A robot's steel column is 110 mm wide and stands on a base plate 214 mm wide, so the plate sticks out 52 mm on each side. We need a brace between the column's flank and that ledge, two on each side, 109 mm either way from the middle of the foot. The M12 bolts that hold the base lie 36 mm out from the flank, at 55 and 165 mm from the middle, and must stay free for a socket. When an arm hits its lower stop, the column is tipped by up to 7 kN m lengthwise and 3 kN m sideways, which comes to at most 18 kN at the bolt line for one brace. The flank's own weld runs along the corner. Make 800 a year.

Height costs little here and gives the most stiffness, so the brace is a tall triangle: 52 mm at the foot and 183 mm high. I laser-cut it from 12 mm S235 and weld it in.

At the flank, 18 kN on a lever of 36 mm makes 648 N m. The edge that bears there is 175 mm high, so the stress is 648,000 / (12 × 175² / 6) = 11 MPa. The brace is there to keep the base plate from flexing between column and bolts.

The inner corner is clipped by 8 mm to clear the weld that is already there. The top ends 7 mm wide, because a sharp point would burn away in welding. At 12 mm thick the brace leaves 48 mm or more to the centre of each neighbouring bolt.

The model, in CadQuery:

```python
"""Gusset."""

import cadquery as cq

BASE_W = 214
PEDESTAL_W = 110
GUSSET_T = 12
GUSSET_H = 183
GUSSET_TIP = 7

foot, clip = (BASE_W - PEDESTAL_W) / 2, 8  # the clipped corner clears the side's weld
result = (
    cq.Workplane("XY")
    .polyline([(clip, 0), (foot, 0), (GUSSET_TIP, GUSSET_H), (0, GUSSET_H), (0, clip)])
    .close()
    .extrude(GUSSET_T / 2, both=True)
)
```
